Before it is screwed fast, the 19 kg mast of an outdoor car-charging post hangs by a keyhole from this part, low on the back of the post's body. The body offers a 1/4-20 rivet nut, 13.5 mm deep, with a flange 13 mm across; measured outward from that flange, the mast's 3 mm wall begins at 18.5 mm, and its keyhole has an eye of 20 mm and a slot 10.5 mm wide. Two ribs on the body stand 15 mm to either side of the axis, a spanner has to reach in between them, and 4,000 posts are built a year.

The mast pulls down with 19 × 9.81 = 186 N, about 20 mm out from the rivet nut, which makes 3.7 N·m. The threaded stem alone, 4.8 mm at its relief, would see about 340 MPa. So a hexagon with a broad foot seats on the nut's flange and turns the moment into a pull on the stem: 3.7 / 0.0065 = 570 N, or 32 MPa.

The hexagon is 18.5 mm long and ends where the mast's wall begins. Beyond it, a 10 mm neck leaves a groove of 3.3 mm for the 3 mm wall. The 18 mm head passes the eye with 1 mm to spare all round and then overlaps the slot by almost 4 mm on each side.

It is turned from 19 mm hexagon bar in 303 stainless, which resists rain and brings its own spanner flats. A socket slips over the smaller head, and the corners stay 4 mm clear of the ribs.

CAD program (FreeCAD, mm):

```python
"""Support knob."""

import math

import FreeCAD as App
import Part
from FreeCAD import Vector

UNC_D = 6.35
RIVET_NUT_FLANGE = 1.5
BACK_Y = 106
KNOB_NECK = 10
KNOB_HEAD = 18
KNOB_AF = 19
KNOB_STEM = 12
KNOB_ROOT = 4.8
KNOB_RELIEF = 2.5
KNOB_HEAD_T = 4
MAST_Y = 166
MAST_WALL = 3
SIGN_BED = 40
KNOB_HEX, KNOB_GROOVE = MAST_Y - SIGN_BED - BACK_Y - RIVET_NUT_FLANGE, MAST_WALL + 0.3


def turned(profile):
    """Revolves (r, z) points about Z."""
    points = [Vector(x, 0, z) for x, z in profile]
    face = Part.Face(Part.makePolygon(points + points[:1]))
    return face.revolve(Vector(0, 0, 0), Vector(0, 0, 1), 360)


def hexagon(across):
    corner = across / 2 / math.cos(math.radians(30))
    points = [Vector(corner * math.cos(math.radians(a)), corner * math.sin(math.radians(a)), 0) for a in range(0, 360, 60)]
    return Part.Face(Part.makePolygon(points + points[:1]))


root, r, head = KNOB_ROOT / 2, KNOB_HEAD / 2, KNOB_HEX + KNOB_GROOVE
top = head + KNOB_HEAD_T
knob = turned([(0, -KNOB_STEM), (root, -KNOB_STEM), (UNC_D / 2, 0.8 - KNOB_STEM), (UNC_D / 2, -KNOB_RELIEF), (root, -KNOB_RELIEF), (root, 0), (KNOB_NECK / 2, 0),
               (KNOB_NECK / 2, head), (r - 1, head), (r, head + 1), (r, top - 1), (r - 1, top), (0, top)])
knob = knob.fuse(hexagon(KNOB_AF).extrude(Vector(0, 0, KNOB_HEX))).removeSplitter()

result = knob
Part.show(result)
```
